A pool robot must empty itself when it is lifted out, yet draw no water through its drains while its pump runs. This part is the valve on one drain.

- The floor is 3.5 mm thick. Six 9 mm holes lie on a 12 mm radius round a central 5 mm hole.
- While the pump runs, the inside is up to 5.5 kPa below the outside: the valve must shut.
- When the robot is lifted, about 100 mm of water above the floor must open it.
- Room: 7 mm above the floor, where a basket lies; below it 4 mm, and 50 mm in diameter.
- It is fitted by hand from below, without tools.
- Chlorinated or salt water, 5 to 35 °C.
- 120,000 a year.

Suction from inside should close the valve and water from inside should open it, so a soft disc belongs under the floor: an umbrella valve in one piece. Silicone stays flexible in pool water. It is pressed in a mould from a weighed charge.

The holes reach out to a radius of 16.5 mm. The disc's radius is 21 mm, which leaves a sealing land of 4.5 mm. It thins from 2.2 mm near the stem to 1 mm at the rim. The rim therefore lifts first: 100 mm of water gives about 1 kPa, or 0.4 N over the six holes. At 5.5 kPa the disc is pressed up with at most 7.6 N.

The 4.7 mm stem passes the central hole and ends in a 6.2 mm bulb, which squeezes through and holds behind the floor. The bulb tapers to 2.8 mm so that it finds the hole, and ends 3.5 mm above the floor, half the room there.

The model, in OpenSCAD:

```openscad
// Drain flap. An umbrella valve: the pump sucks it shut, and the water in the lifted robot pushes it open.

$fn = 96;

CHASSIS_WALL = 3.5;

// Profile of (radius, height), revolved about the upright axis.
rotate_extrude()
    polygon([
        [0, -2.2],
        [6, -2.2],
        [21, -1],
        [21, 0],
        [2.35, 0],
        [2.35, CHASSIS_WALL],
        [3.1, CHASSIS_WALL],
        [1.4, CHASSIS_WALL + 3.5],
        [0, CHASSIS_WALL + 3.5]
    ]);
```
